- Keeps walls off one propeller of a small indoor quadcopter. It is clamped between the motor and a flat arm, 8.5 wide and 3 thick, with a 14 mm round end.
- Datum: rotor axis and the motor's underside.
- Four M2 × 7 screws on a 9 mm circle, at 45° to the arm, pass up through arm and guard into 2.5 mm of thread; windings start at 3.65.
- The shaft end and its 2.9 mm clip reach 1.4 below the datum.
- Blades sweep 24.4 radius from about 13 up; screw heads reach 18.7.
- Three 0.9 mm motor leads run inward and drop onto the arm.
- Room: 30.3 radius to the nearest neighbour; a plate lies 25 above the arm.
- Load: 0.6 N sideways at the rim without touching the blades.
- 12,000 a year, light, knocked often.

Knocks and 12,000 pieces a year point to moulded polycarbonate. The seat is 1.5 mm thick, so the screws fill the 2.5 mm thread and end 1.15 mm below the windings.

Three spokes, 8.8 mm wide, rise to a band that ends in a flared lip of 29.4 mm radius, 21.6 mm above the arm and higher than the screw heads. At blade height the bore is 27 mm in radius, 2.6 mm clear of the tips. Under 0.6 N at the lip a single spoke, with 4.6 mm of width left beside its slot, gives about 1.1 mm, which stays clear of the blades. Gussets 1 mm thick on the spokes' edges carry them into the band.

Each spoke has a slot 4.2 mm wide; the inner one passes the leads. The tool halves shut on each other along the bore in the windows, so the bore has 3° of draft and the outside 1.5°. The wall thins from 1.25 mm at the foot to 0.9 at the lip. The sprue feeds through the middle, which is drilled out to 5 mm and clears the shaft clip.

The model, in build123d:

```python
"""Guard. z = 0 is the seat's underside, on the arm, 1.5 below the motor's underside; +x runs inward along the arm."""

from math import radians, tan
from build123d import *

SIDES = (-1, 1)
M2_CLEAR = 2.2
RELIEF_D = 5
MOTOR_PCD = 9
SEAT_T, SEAT_R, KNEE_R = 1.5, 7.3, 12
GUARD_H, FOOT_WALL, GUARD_DRAFT = 21.6, 1.25, 1.5
BORE_DRAFT = 3  # the mould's halves shut on each other along the bore, in the windows; the wall thins toward the lip
FOOT_R, FOOT_Z, FLARE_Z, LIP_R, LIP_W = 27.9, 7, 18.2, 29.4, 0.9
STEP_Z, BAND_Z, STEP_HALF, BAND_HALF = 10.4, 14.3, 17, 15.4
SPOKES, SPOKE_W, SPOKE_SLOT_W, SPOKE_SLOT = 3, 8.8, 4.2, (8.2, 22.5)
GUSSET_T, GUSSET_FROM, GUSSET_Z = 1, 17, 11.2


def both_sides(half):
    """An outline from the points of its +x half, listed from the top down."""
    return [(-x, y) for x, y in half] + half[::-1]


def guard_inside():
    """The bowl's inner face, from the axis out to the lip."""
    lean = tan(radians(BORE_DRAFT))
    corner = (FOOT_R - FOOT_WALL, FOOT_Z + 1.1)
    with BuildLine(mode=Mode.PRIVATE) as line:
        wall = FilletPolyline((0, SEAT_T), (KNEE_R, SEAT_T), corner, (corner[0] + (FLARE_Z - corner[1]) * lean, FLARE_Z), radius=(6, 0.6))
        TangentArc(wall @ 1, (LIP_R - LIP_W, GUARD_H), tangent=wall % 1)
    return line.edges()


def spoke_gussets():
    """A rib on each edge of a spoke, which sweeps up into the band."""
    wall, slope = FOOT_R - FOOT_WALL + 0.45, FOOT_Z / (FOOT_R - KNEE_R)
    toe = (GUSSET_FROM, SEAT_T / 2 + slope * (GUSSET_FROM - KNEE_R))
    with BuildPart(mode=Mode.PRIVATE) as gussets:
        for side in SIDES:
            with BuildSketch(Plane.XZ.offset(side * (SPOKE_W - GUSSET_T) / 2)):
                with BuildLine():
                    Polyline(toe, (wall, FOOT_Z + 0.5), (wall, GUSSET_Z))
                    SagittaArc((wall, GUSSET_Z), toe, 0.4)
                make_face()
            extrude(amount=GUSSET_T / 2, both=True)
    return gussets.part


lean = tan(radians(GUARD_DRAFT))
with BuildPart() as guard:
    with BuildSketch(Plane.XZ):
        with BuildLine():
            add(guard_inside())
            FilletPolyline((0, 0), (KNEE_R + 0.4, 0), (FOOT_R, FOOT_Z), radius=7.5)
            wall = Line((FOOT_R, FOOT_Z), (FOOT_R + (FLARE_Z - FOOT_Z) * lean, FLARE_Z))
            TangentArc(wall @ 1, (LIP_R, GUARD_H), tangent=wall % 1)
            Line((LIP_R, GUARD_H), (LIP_R - LIP_W, GUARD_H))
            Line((0, 0), (0, SEAT_T))
        make_face()
    revolve()
    with BuildSketch() as windows:
        Circle(LIP_R + 2)
        Circle(SEAT_R, mode=Mode.SUBTRACT)
        with PolarLocations(0, SPOKES):
            Rectangle(LIP_R + 3, SPOKE_W, align=(Align.MIN, Align.CENTER), mode=Mode.SUBTRACT)
        fillet([v for v in windows.vertices() if Vector(v).length < KNEE_R], 1.5)
        with PolarLocations(sum(SPOKE_SLOT) / 2, SPOKES):
            SlotOverall(SPOKE_SLOT[1] - SPOKE_SLOT[0], SPOKE_SLOT_W)
        Circle(RELIEF_D / 2)
        with PolarLocations(MOTOR_PCD / 2, 4, 45):
            Circle(M2_CLEAR / 2)
    extrude(amount=STEP_Z, mode=Mode.SUBTRACT)
    for k in range(SPOKES):
        with BuildSketch(Plane.YZ.rotated((0, 0, (k + 0.5) * 360 / SPOKES))) as arch:
            Polygon(*both_sides([(BAND_HALF, BAND_Z), (STEP_HALF, STEP_Z), (STEP_HALF + 2, STEP_Z), (STEP_HALF + 2, STEP_Z - 1)]), align=None)
            fillet([v for v in arch.vertices() if abs(v.X) < STEP_HALF + 1], 1.8)
        extrude(amount=LIP_R + 2, mode=Mode.SUBTRACT)
    with PolarLocations(0, SPOKES):
        add(spoke_gussets())

result = guard.part
```
